- This fork carries the knee pivot of an elevating wheelchair legrest.
- It is welded to the front of a 25 mm upright tube, whose top end is 16 mm above the knee axis. The knee axis runs crosswise, 58 mm ahead of the tube's axis.
- The knee pin is 11.95 mm in diameter and must not rattle.
- Between the fork's sides sits the leg's end, 36 mm wide over its bush flanges. Its corners sweep a radius of 20.2 mm about the pin, while the leg turns from 15° to 85° forward of hanging.
- Load on the pin: 3.9 kN, nearly straight down, together with 80 N·m tipping it sideways.
- Yearly need: 3,000.

The leg's end sets the inside: a gap of 36.4 mm leaves 0.4 mm of side play, and the floor lies 22 mm behind the pin, 1.8 mm clear of the sweeping corners.

One ear takes half the pin load plus the tipping couple: 1.95 kN + 80/0.0414 = 3.9 kN. At its root, 22 mm from the pin, an ear 5 mm thick and 32 mm tall sees 3,900 × 22/853 = 100 MPa, well under the 240 MPa yield of 6061-T6.

The shape is one extruded section, sawn to 32 mm so that its top is flush with the upright. It flares from the tube to the ears round a hollow, which keeps the walls near 5 mm. The ears' outer corners are rounded to 10 mm. The 12 mm holes are reamed in line after welding and heat treatment, because both would pull them out of line.

The part in CadQuery (millimetres):

```python
"""Knee yoke."""

import cadquery as cq

tube_d = 25
knee_x = 58
knee_d = 12
yoke_l, yoke_gap, yoke_ear, yoke_tip, yoke_floor, yoke_corner = 32, 36.4, 5, 11, 36, 10


def cross_hole(d, x=0, z=0):
    """Cuts a hole right through, along y."""
    return cq.Workplane("XZ").center(x, z).circle(d / 2).extrude(50, both=True)


def yoke_section():
    out, end = yoke_gap / 2 + yoke_ear, knee_x + yoke_tip
    gap = yoke_gap / 2
    return (
        cq.Workplane("XY")
        .polyline([
            (0, -9), (yoke_floor - 2, -out), (end, -out), (end, -gap), (yoke_floor, -gap),
            (yoke_floor, gap), (end, gap), (end, out), (yoke_floor - 2, out), (0, 9),
        ])
        .close()
        .polyline([(17, -10), (yoke_floor - 5, 6 - out), (yoke_floor - 5, out - 6), (17, 10)])
        .close()
    )


section = yoke_section()
length = yoke_l
pin = knee_x
hole = knee_d
corner = yoke_corner

part = (
    section.extrude(length / 2, both=True)
    .edges("|Z")
    .edges(cq.selectors.BoxSelector((1, -50, -1), (knee_x, 50, 1)))
    .fillet(2)
    .cut(cq.Workplane("XY").circle(tube_d / 2).extrude(length, both=True))
    .edges("|Y")
    .edges(">X")
    .fillet(corner)
    .cut(cross_hole(hole, x=pin))
)

result = part
```
